A robot's wrist swings between two cheeks. On one side this fixed part carries it, and a drive shaft runs through the middle. Datum: the cheek's outer seat; depth counts inward.

- Cheek: bore 48 mm, 12.5 mm deep; eight M3 on a 55 mm circle. A 1.5 mm retainer plate shares these screws.
- Wrist bearing, 35 × 47 × 7, in the swinging body, 20 to 27 mm deep. It must float axially, as the far side locates the wrist.
- Wrist seal for a 40 mm track, 15 to 19 mm deep.
- Drive shaft: two bearings 8 × 16 × 5 with a spacer, 26 mm in all, ending 21 mm deep; up to 5,100 rpm.
- Shaft seal 10 × 19 × 4 at the inner end.
- A gear's back lies 28 mm deep.
- Radial load 1.5 kN at the wrist bearing.
- Grease inside, splashes outside; 300 a year.

Apart from the eight screw holes, every surface here is round about one axis, so I turn the trunnion from C45 bar and grind the journal and the seal track.

From outside inward it steps down: a 62 mm flange 5 mm thick, a 48 mm spigot 13 mm long, a 40 mm track for the wrist seal, and a journal of 34.98 mm. The journal slides in the bearing, and its shoulder stops 0.3 mm short of the ring, so the bearing floats.

The 16 mm bore starts at the flange's face and ends at a 13 mm lip, 21 mm deep. The shaft's bearing stack is 26 mm long, so it ends flush with the flange, where the retainer plate can hold it. A 19 mm recess in the nose takes the shaft seal. The nose ends 27.5 mm deep, 0.5 mm short of the gear.

Bending is slight: 1.5 kN on a 10.5 mm lever, over a 40 mm section with a 16 mm bore, gives under 3 MPa. Bearings and seals set the sizes.

CAD program (OpenSCAD, mm):

```openscad
// Trunnion. z = 0 is the cheek's outer seat and z points outward, so a depth is -z; the wrist's centre lies at z = -48.

$fn = 192;

CLEARANCE = 3.4;  // M3
PLAY = 0.04;
eps = 0.01;

YOKE_FLOOR = 48;
// the trunnion's flange, spigot and screws
WAVE_D = 62;
WAVE_PILOT = 48;
WAVE_SCREWS = [8, 55, 22.5];  // count, bolt circle, start angle
WAVE_FLANGE_T = 5;
BODY_HALF = 33;
BEND_BEARING = [35, 47, 7];
SHAFT_BEARING = [8, 16, 5];
MITRE_BACK = 20;
SHAFT_SEAT = [27, 53];  // where the drive shaft's two bearings begin and end, from the wrist's centre
MITRE_SEAL = [10, 19, 4];
TRUNNION_SEAL = [40, BEND_BEARING[1], 4];
BEND_BEARING_IN = TRUNNION_SEAL[2] + 1;

// The radius of a spigot that slips into a seat of this diameter.
function spigot(d) = (d - PLAY) / 2;

JOURNAL_Z = BODY_HALF - BEND_BEARING_IN - YOKE_FLOOR;
JOURNAL_R = BEND_BEARING[0] / 2 - 0.01;
JOURNAL_FLOAT = 0.3;  // the far side locates the wrist; this bearing floats
TRUNNION_NOSE = MITRE_BACK + 0.5 - YOKE_FLOOR;
MITRE_SEAL_Z = TRUNNION_NOSE + MITRE_SEAL[2];
TRACK_R = TRUNNION_SEAL[0] / 2;

SPIGOT_R = spigot(WAVE_PILOT);
SPIGOT_Z = -13;
SEAL_BORE_R = MITRE_SEAL[1] / 2;
SHAFT_BORE_R = SHAFT_BEARING[1] / 2;
SHAFT_SEAT_Z = SHAFT_SEAT[0] - YOKE_FLOOR;
LIP_R = 6.5;
LEAD = 0.5;   // chamfer on the journal and the spigot
BREAK = 0.3;  // chamfer on the flange and the bores

// Half sections (r, z), both from the low end up.
outside = [
    [JOURNAL_R - LEAD, TRUNNION_NOSE],
    [JOURNAL_R, TRUNNION_NOSE + LEAD],
    [JOURNAL_R, JOURNAL_Z + JOURNAL_FLOAT],
    [19, JOURNAL_Z + JOURNAL_FLOAT],
    [TRACK_R, JOURNAL_Z + 2],
    [TRACK_R, SPIGOT_Z],
    [SPIGOT_R - LEAD, SPIGOT_Z],
    [SPIGOT_R, SPIGOT_Z + LEAD],
    [SPIGOT_R, 0],
    [WAVE_D / 2, 0],
    [WAVE_D / 2, WAVE_FLANGE_T - BREAK],
    [WAVE_D / 2 - BREAK, WAVE_FLANGE_T]
];

inside = [
    [SEAL_BORE_R + BREAK, TRUNNION_NOSE],
    [SEAL_BORE_R, TRUNNION_NOSE + BREAK],
    [SEAL_BORE_R, MITRE_SEAL_Z],
    [LIP_R, MITRE_SEAL_Z],
    [LIP_R, SHAFT_SEAT_Z],
    [SHAFT_BORE_R, SHAFT_SEAT_Z],
    [SHAFT_BORE_R, WAVE_FLANGE_T - BREAK],
    [SHAFT_BORE_R + BREAK, WAVE_FLANGE_T]
];

module turned() {
    rotate_extrude()
        polygon(concat(outside, [for (k = [len(inside) - 1 : -1 : 0]) inside[k]]));
}

// Places its children on a bolt circle.
module ring(count, pcd, start = 0) {
    for (k = [0 : count - 1])
        rotate([0, 0, start + 360 * k / count])
            translate([pcd / 2, 0, 0])
                children();
}

module trunnion() {
    difference() {
        turned();
        ring(WAVE_SCREWS[0], WAVE_SCREWS[1], WAVE_SCREWS[2])
            translate([0, 0, -eps])
                cylinder(d = CLEARANCE, h = WAVE_FLANGE_T + 2 * eps);
    }
}

trunnion();
```
